- Forearm of a 4 kg robot arm. It carries the wrist and its two motors.
- Datum: the wrist centre, where the roll axis along the arm crosses the bend axis.
- Rear: a hollow reducer with a 70 mm flange and eight screws on a 64 mm circle. It bolts to a face 200 mm behind the datum. The elbow begins at 224 mm.
- Front: the wrist is 68 mm wide with a 33 mm hub radius, and bends ±120°. From 46 mm ahead of the datum it widens to a 75 mm barrel, which ends at 63 mm.
- Bend reducer and opposite bearing cap: 42 mm bodies and 55 mm flanges, seated 43 mm either side of centre, each with six M3 screws on a 49 mm circle.
- Motors: 40 mm square, 82 and 70 mm long. They lie across the arm from opposite sides, 142.5 and 93 mm behind the datum.
- Six leads enter along the roll axis: two for each motor, one for earth, which ends at an M5 screw, and one for an M12 socket on top, 130 mm behind the datum and 22 mm toward the bearing cap.
- Peak torques: 18 N m roll, 16 N m bend.
- Coolant outside; IP67. 500 a year.

This has to be a hollow, sealed box with a fork at one end. I sand cast it in A356, with one core for the motor room and one for the fork. General walls are about 4 mm. It is then milled from above, from both sides and from the neck.

The motors are 49.5 mm apart, so they fit side by side. Each side has a 94 × 43 mm window that they pass through, inside a flat rim for a sealed cover.

The fork's cheeks are milled 70 mm apart, 1 mm clear of the 68 mm wrist on each side. The 75 mm barrel swings round their ends. At ±120° its flank dips between them, and as drawn it passes only about 0.6 mm from their inner edges. Two sand castings can vary by more than that, so these edges must get a 2 mm chamfer, above and below, from 20 to 45 mm behind the datum. That leaves about 1.6 mm. The fork's root is a blunt wedge that falls back above and below, where the wrist swings.

Behind the reducer's face a bulkhead closes the room. It has a 20 mm seat for a rubber gland round the six leads. The bend axis's flange screws go into blind threads, and O-ring seats surround both 42 mm bores, so coolant has no way through there.

The part in CadQuery (millimetres):

```python
"""Forearm. The origin lies on the roll axis, 300 mm behind the wrist centre. The wrist is toward -X, and Y runs along the bend axis."""

import math
import cadquery as cq

FOREARM = 300
DRAFT = math.tan(math.radians(1))
STOCK, END_STOCK = 2, 3  # left on cast faces that are machined, and on those that need draft as well
SETBACK = 1  # by which a fork's cast faces lie behind its milled ones
NOTCH = 3
LEAD = 0.5  # lead-in chamfers
PITCH = {3: 0.5, 5: 0.8, 12: 1}
CUP_CIRCLE, CUP_SCREWS, CUP_SCREW, CUP_BODY_D = 49, 6, 3, 42
HAT_FLANGE_D, HAT_FLANGE, HAT_HUB = 70, 15, 19
HAT_CIRCLE, HAT_SCREWS, HAT_SCREW = 64, 8, 3
HAT_PILOT, HAT_PILOT_HEIGHT, HAT_DOWEL = 38, 2, 3
DOWEL_SHANK = 4
CENTRES = {5: 142.5, 6: 93}  # for belts of 369 and 270 mm
J5_O_RING_SEAT = (43.5, 1.8)


def turn(angle):
    return cq.Location((0, 0, 0), (0, 0, 1), angle)


def on(way, x=0.0, y=0.0, z=0.0, angle=0.0):
    """A place on a face that looks along way, such as "+Y"."""
    normal = tuple(float(way[0] + "1") * (way[1] == axis) for axis in "XYZ")
    return cq.Location(cq.Plane((x, y, z), (0, 1, 0) if way[1] == "X" else (1, 0, 0), normal)) * turn(angle)


def up(place, height):
    return place * cq.Location((0, 0, height))


def ring(place, circle, count, start=0.0):
    return [place * turn(start + 360 * k / count) * cq.Location((circle / 2, 0, 0)) for k in range(count)]


def grid(place, across, along):
    """Four places on a rectangle."""
    return [place * cq.Location((x, y, 0)) for x in (-across / 2, across / 2) for y in (-along / 2, along / 2)]


def side(y):
    return cq.Workplane("XZ", origin=(0, y, 0))


def station(x):
    return cq.Workplane("YZ", origin=(x, 0, 0))


def tangents(rounds, inset=0.0):
    circles = [(cq.Vector(u, v), r - inset) for u, v, r in rounds]
    runs = []
    for (a, ra), (b, rb) in zip(circles, circles[1:] + circles[:1]):
        way = math.atan2((b - a).y, (b - a).x) + math.asin((ra - rb) / (b - a).Length)
        out = cq.Vector(math.sin(way), -math.cos(way))
        runs.append((a + out * ra, b + out * rb))
    return runs


def outline(plane, rounds, inset=0.0):
    runs = tangents(rounds, inset)
    sketch = plane.moveTo(runs[0][0].x, runs[0][0].y)
    for (_, b), (c, _) in zip(runs, runs[1:] + runs[:1]):
        sketch = sketch.lineTo(b.x, b.y).tangentArcPoint((c.x, c.y), relative=False)
    return sketch.close().val()


def oblong(u0, v0, u1, v1, r):
    return [(u1 - r, v1 - r, r), (u0 + r, v1 - r, r), (u0 + r, v0 + r, r), (u1 - r, v0 + r, r)]


def ridged(width, height, r):
    """A centred rounded rectangle, with top and bottom falling away a little from the middle, for draft."""
    flat = width / 2 - r
    corner, middle = height / 2 - r - 1.5 * DRAFT * flat, r + 3 * flat
    top = [(flat, corner, r), (0, height / 2 - middle, middle), (-flat, corner, r)]
    return [(way * u, way * w, radius) for way in (1, -1) for u, w, radius in top]


def paired(rounds):
    """An outline from its half above the u axis."""
    return rounds + [(u, -v, r) for u, v, r in reversed(rounds if rounds[-1][1] else rounds[:-1])]


def between(a, b, share):
    return [tuple(p + (q - p) * share for p, q in zip(m, n)) for m, n in zip(a, b)]


def nearest(rounds, inset, point):
    """The point of a convex outline that lies nearest the one given."""
    runs, spots = tangents(rounds, inset), []
    for (a, b), (c, _), (u, v, r) in zip(runs, runs[1:] + runs[:1], rounds[1:] + rounds[:1]):
        along = (b - a).normalized()
        spots.append(a + along * min(max((point - a).dot(along), 0), (b - a).Length))
        centre = cq.Vector(u, v)
        spot = centre + (point - centre).normalized() * (r - inset)
        if (c - b).cross(spot - b).z <= 0:  # on the arc, outside its chord
            spots.append(spot)
    return min(spots, key=lambda spot: (spot - point).Length)


def rim_screws(rounds, edge, near):
    """Screw places edge inside an outline, nearest the points given, each as the slot that opens from it to the outside."""
    spots = [nearest(rounds, edge, cq.Vector(u, v)) for u, v in near]
    return [(spot, nearest(rounds, -2, spot)) for spot in spots]


def slot(screw, r):
    return [(p.x, p.y, r) for p in screw]


def skinned(sections, ruled=False):
    return cq.Workplane(obj=cq.Solid.makeLoft(sections, ruled))


def drafted(rounds, start, end, inset=0.0, slope=DRAFT):
    """A prism along Y that has its outline at end and widens toward start."""
    return skinned([outline(side(start), rounds, inset - abs(end - start) * slope), outline(side(end), rounds, inset)], True)


def edged(rounds, end, radius, inset=0.0):
    """The same from the middle plane, with the edge at end rounded."""
    turns = [math.radians(a) for a in range(0, 91, 15)]
    lip = [outline(side(end - radius + radius * math.sin(a)), rounds, inset + radius * (1 - math.cos(a) + DRAFT * math.sin(a)))
           for a in turns]
    return drafted(rounds, 0, end - radius, inset).union(skinned(lip))


def swelling(middle, rim, y, end):
    """Half a body that swells from its outline at y to the one on the middle plane."""
    shares = [end / y * k / 5 for k in range(6)]
    return skinned([outline(side(y * t), between(middle, rim, 0.6 * t ** 2 + 0.15 * t ** 4 + 0.25 * t)) for t in shares])


def turned(profile):
    return cq.Workplane("XZ").polyline(profile).close().revolve(360, (0, 0, 0), (0, 1, 0))


def rod(d, x0, x1):
    return station(x0).circle(d / 2).extrude(x1 - x0)


def block(x0, y0, z0, x1, y1, z1):
    return cq.Workplane("XY").box(x1 - x0, y1 - y0, z1 - z0, centered=False).translate((x0, y0, z0))


def placed(tool, places):
    return cq.Workplane("XY").newObject([tool.val().moved(place) for place in places])


def flat(width, height):
    return block(-width / 2, -height / 2, 0, width / 2, height / 2, 3 * STOCK)


def seat(d, depth, above=STOCK + 1):
    """A round, flat-bottomed seat."""
    return turned([(0, -depth), (d / 2, -depth), (d / 2, above), (0, above)])


def fitted_seat(d, depth):
    """A bored seat with a lead-in."""
    r = d / 2
    return turned([(0, -depth), (r, -depth), (r, -LEAD), (r + LEAD, 0), (r + LEAD, 0.1), (0, 0.1)])


def drill_point(d):
    return d / 2 / math.tan(math.radians(59))


def reamed(d, depth):
    r, pilot = d / 2, d / 2 - 0.1
    return turned([(0, 0), (r, 0), (r, -depth), (pilot, -depth), (pilot, -depth - 1), (0, -depth - 1 - drill_point(2 * pilot))])


def tapped(d, depth):
    r, core, drilled = d / 2, (d - PITCH[d]) / 2, depth + 2 * PITCH[d]
    return turned([(0, 0), (r, 0), (r, -depth), (core, -depth), (core, -drilled), (0, -drilled - drill_point(2 * core))])


def notch(length, depth):
    """A slot with round ends that runs along x."""
    return cq.Workplane("XY", origin=(length / 2, 0, -depth)).slot2D(length + NOTCH, NOTCH).extrude(depth + STOCK)


EARS_40 = (51, 20)
SMALL_SCREW_EDGE = 4.6
SLEEVE_HEAD = 25
BUSH_D = 20
BUSH_GAP = 3.5

NOSE = -76
NOSE_R = 43
FORE_RIM = 43
WRIST_FORK = 35
FORE_WALL = 4
FORE_BACK = NOSE - 1
FORE_SIDE = paired([(-124, 18, 20), (-150, 1, 39.5), (-FOREARM, 0, 37.5)])
FORE_MIDDLE = paired([(-122, 18.5, 21), (-150, 1, 41), (-FOREARM, 0, 39)])
FORE_NECK = [(FORE_BACK + END_STOCK, 43, 43, 42.7), (-92, 42.5, 43, 36), (-112, 41, 43, 24), (-135, 38, 42.5, 20), (-165, 32, 39, 18)]  # x, half width, half height, corner
WRIST_GAP = paired([(-225, 62, 5), (-350, 62, 5)]) + [(-247, 0, -6)]
FORE_SCREWS = rim_screws(FORE_SIDE, SMALL_SCREW_EDGE, [(-335, 0), *((x, z) for x in (-282, -202, -122) for z in (-35, 35))])
FORE_WINDOW = oblong(-229, -21.5, -135, 21.5, 6)
J4_BACK = on("+X", FORE_BACK)
J4_FLANGE_X = -66 - HAT_HUB - HAT_FLANGE
J4_FLANGE = on("+X", J4_FLANGE_X)
FORE_BULKHEAD, GLAND_END = -110, -114.5
GLAND = up(J4_FLANGE, -HAT_PILOT_HEIGHT - 5.5)
FORE_LUG = on("-Y", -127, -FORE_RIM, -4)
J5_DRIVE, J5_CAP = on("+Y", -FOREARM, FORE_RIM), on("-Y", -FOREARM, -FORE_RIM)
J5_MOTOR, J6_MOTOR = on("+Y", CENTRES[5] - FOREARM, FORE_RIM, angle=-90), on("-Y", CENTRES[6] - FOREARM, -FORE_RIM, angle=90)
USER_SOCKET = on("+Z", -170, -22, 39.5)
NECK_ZERO, FORK_ZERO = on("+Z", FORE_BACK, 0, NOSE_R, angle=180), on("+Z", -FOREARM, WRIST_FORK, 38, angle=90)

forearm_outside = (
    swelling(FORE_MIDDLE, FORE_SIDE, FORE_RIM, FORE_RIM + STOCK)
    .mirror("XZ", union=True)
    .union(skinned([outline(station(x), ridged(2 * y, 2 * z, r)) for x, y, z, r in FORE_NECK]))
)

# The room between the two cheeks as cast, with stock on them where they are milled
forearm_gap = (
    edged(WRIST_GAP, WRIST_FORK + SETBACK, 2, WRIST_FORK * DRAFT)
    .cut(drafted(oblong(-370, -80, 34 - FOREARM, 80, 4), WRIST_FORK + 2 * SETBACK, WRIST_FORK - STOCK, slope=0.1))
    .mirror("XZ", union=True)
)

forearm_room = (
    edged(FORE_SIDE, 36.5, 3, FORE_WALL - 0.5)
    .mirror("XZ", union=True)
    .cut(drafted(WRIST_GAP, -40, 40, -FORE_WALL, slope=0))
    .cut(block(FORE_BULKHEAD, -50, -50, -90, 50, 50))
    .cut(rod(BUSH_D + 9, GLAND_END, -100))
)
for screw in FORE_SCREWS[3:]:
    for way in (1, -1):
        forearm_room = forearm_room.cut(drafted(slot(screw, 4), way * 31, way * 40, slope=0))
forearm_room = (
    forearm_room
    .cut(placed(seat(18, 6, above=0), [USER_SOCKET]))
    .union(drafted(FORE_WINDOW, -FORE_RIM - STOCK, FORE_RIM + STOCK, slope=0))
    .union(rod(HAT_FLANGE_D - 2 * STOCK, J4_FLANGE_X + STOCK, FORE_BACK + END_STOCK))
    .union(rod(14, GLAND_END - 2, FORE_BACK))
)

FOREARM_CUTS = [
    # inner cheeks
    (cq.Workplane("XY").box(76, 2 * WRIST_FORK, 82), [cq.Location((-FOREARM - 3, 0, 0))]),
    # cover joints and their screws
    (flat(244, 88), [on("+Y", -220, FORE_RIM), on("-Y", -220, -FORE_RIM)]),
    (tapped(3, 5), [on(way, spot.x, y, spot.y) for way, y in (("+Y", FORE_RIM), ("-Y", -FORE_RIM)) for spot, _ in FORE_SCREWS]),
    # O-ring seats
    (fitted_seat(*J5_O_RING_SEAT), [J5_DRIVE, J5_CAP]),
    # flange pilots
    (seat(CUP_BODY_D, FORE_RIM - WRIST_FORK - J5_O_RING_SEAT[1] + 0.5), [up(place, -J5_O_RING_SEAT[1]) for place in (J5_DRIVE, J5_CAP)]),
    # flange screws, blind
    (tapped(CUP_SCREW, 4.8), [hole for place in (J5_DRIVE, J5_CAP) for hole in ring(place, CUP_CIRCLE, CUP_SCREWS)]),
    # motor plate screws
    (tapped(3, 7.5), grid(J5_MOTOR, *EARS_40) + grid(J6_MOTOR, *EARS_40)),
    # neck face
    (flat(92, 92), [J4_BACK]),
    # reducer seat
    (fitted_seat(HAT_FLANGE_D, FORE_BACK - J4_FLANGE_X), [J4_BACK]),
    # pilot relief
    (seat(HAT_PILOT + 1, HAT_PILOT_HEIGHT + 0.5, above=0), [J4_FLANGE]),
    # sleeve seat
    (fitted_seat(SLEEVE_HEAD, 5), [up(J4_FLANGE, -HAT_PILOT_HEIGHT - 0.5)]),
    # bush seat
    (seat(BUSH_D, BUSH_GAP), [GLAND]),
    # cable hole
    (seat(BUSH_D - 3, 4, above=0), [up(GLAND, -BUSH_GAP)]),
    # earth lug screw
    (tapped(5, 8.1), [FORE_LUG]),
    # zero notches
    (notch(2, 2), [NECK_ZERO, FORK_ZERO]),
    # reducer screws
    (tapped(HAT_SCREW, 6), ring(J4_FLANGE, HAT_CIRCLE, HAT_SCREWS)),
    # reducer dowel
    (reamed(HAT_DOWEL, DOWEL_SHANK), ring(J4_FLANGE, HAT_CIRCLE, 1, 180 / HAT_SCREWS)),
    # socket face
    (seat(17, 0, above=3.5), [USER_SOCKET]),
    # socket
    (tapped(12, 8), [USER_SOCKET]),
]

forearm = forearm_outside.cut(forearm_gap).cut(forearm_room)
for tool, places in FOREARM_CUTS:
    forearm = forearm.cut(placed(tool, places))

result = forearm
```
